- Joins a delivery robot's sliding lower door to a guide carriage and a drive belt on each side.
- Datum: the middle of the door's fixing face. "Back" is away from the door.
- Door: bosses with M3 inserts at 0 and ±115 mm, 14 mm above and below.
- Carriages: outer faces 168 mm to each side, four M3 threads 15 × 16 mm apart, centred 61 mm back and level with the datum.
- Belt clamps: seats 171 mm to each side, facing inward. M3 screws come from outside, 59.5 mm back, 26 and 42 mm down. Each clamp's body begins 72 mm back and stands from 21 to 47 mm down.
- The door's fore-and-aft gap must be adjustable.
- The belts pull upward or downward with 110 N, at worst all on one side, 79 mm back and 170 mm out.
- Dry, dusty; 1,500 a year.

Carriage faces at 168 mm and clamp seats at 171 mm leave exactly 3 mm, so one 3 mm sheet can touch both. I cut a single aluminium band by laser and roll its two corners, which ties left and right without a joint.

- The band is 50 mm high and runs behind the door, round 46 mm corners and back along both sides.
- A tail on each side drops to 47 mm below the middle and carries the clamp. It stops 0.5 mm short of the clamp's body.
- The belt pulls within 0.5 mm of the sheet's mid-plane, so the tail is hardly bent sideways. In its own plane, 110 N × 18 mm on a tail about 19 mm wide gives roughly 10 MPa.
- The carriage holes are slots with 1.6 mm of adjustment fore and aft, which sets the door's gap.
- The clamp's screws bite in M3 threads cut in the sheet, so no nuts are needed in the narrow space inside.

The model, in CadQuery:

```python
"""Lower bow, drawn about the robot's upright axis: the brief's datum lies at (0, -216, 0), and back is +y."""

import cadquery as cq

WIDTH, DEPTH, CORNER = 400, 490, 75
SIDE, END = WIDTH / 2, DEPTH / 2
PLATE = 3
POST = 20
FRONT_POST = (168, -80)
SIDE_PLATE_X = FRONT_POST[0] - POST / 2             # outer face of the drive plates
CARRIAGE = (20, 10, 40)
CARRIAGE_HOLES = (15, 16)
BOW_HIGH = 50
BELT_BACK = 1.7
PULLEY_D = 30.7
CLAMP = (22, 7, 26)
CLAMP_DROP = 34
CLAMP_LUG_Y = (-8, 8)
CLAMP_CROSS = 19.5                                  # holes for the bow, ahead of the belt's back
RAIL, SHAFT = -155, -120

CLEAR = {3: 3.4}
BOW_SCREWS = [(x, z) for x in (-115, 0, 115) for z in (-14, 14)]     # x, z about the bow's middle


def slab(inset, z0, z1):
    """The robot's footprint, so far inside its skin."""
    return (
        cq.Workplane("XY", origin=(0, 0, z0))
        .rect(WIDTH - 2 * inset, DEPTH - 2 * inset)
        .extrude(z1 - z0)
        .edges("|Z")
        .fillet(CORNER - inset)
    )


def make_lower_bow():
    """A band inside the door, whose ends reach back to a carriage on each side, with a tail on each side for the belt's clamp; z = 0 is its middle. The door's seams are set in its slotted holes."""
    inset = SIDE - SIDE_PLATE_X - CARRIAGE[1] - PLATE
    half = BOW_HIGH / 2
    belt_back = SHAFT - PULLEY_D / 2 - BELT_BACK
    tail, low = belt_back - CLAMP[1] - 0.5, -CLAMP_DROP - CLAMP[2] / 2

    side_view = (
        cq.Workplane("YZ", origin=(-SIDE, 0, 0))
        .polyline([
            (-300, half),
            (tail + 3.5, half),
            (tail + 3.5, -14),
            (tail, -19),
            (tail, low),
            (RAIL - 9, low),
            (RAIL - 9, -half),
            (-300, -half),
        ])
        .close()
        .extrude(WIDTH)
        .edges("|X")
        .fillet(2)
    )
    screws = (
        cq.Workplane("XZ", origin=(0, inset - END, 0))
        .pushPoints(BOW_SCREWS)
        .circle(CLEAR[3] / 2)
        .extrude(-PLATE)
    )
    carriage_slots = (
        cq.Workplane("YZ", origin=(-SIDE, RAIL, 0))
        .rarray(*CARRIAGE_HOLES, 2, 2)
        .slot2D(CLEAR[3] + 1.6, CLEAR[3])
        .extrude(WIDTH)
    )
    clamp_screws = (
        cq.Workplane("YZ", origin=(-SIDE, 0, 0))
        .pushPoints([(belt_back - CLAMP_CROSS, z - CLAMP_DROP) for z in CLAMP_LUG_Y])
        .circle(3 / 2)
        .extrude(WIDTH)
    )
    return (
        slab(inset, -BOW_HIGH, half)
        .cut(slab(inset + PLATE, -BOW_HIGH, half))
        .intersect(side_view)
        .cut(screws)
        .cut(carriage_slots)
        .cut(clamp_screws)
    )


result = make_lower_bow()
```
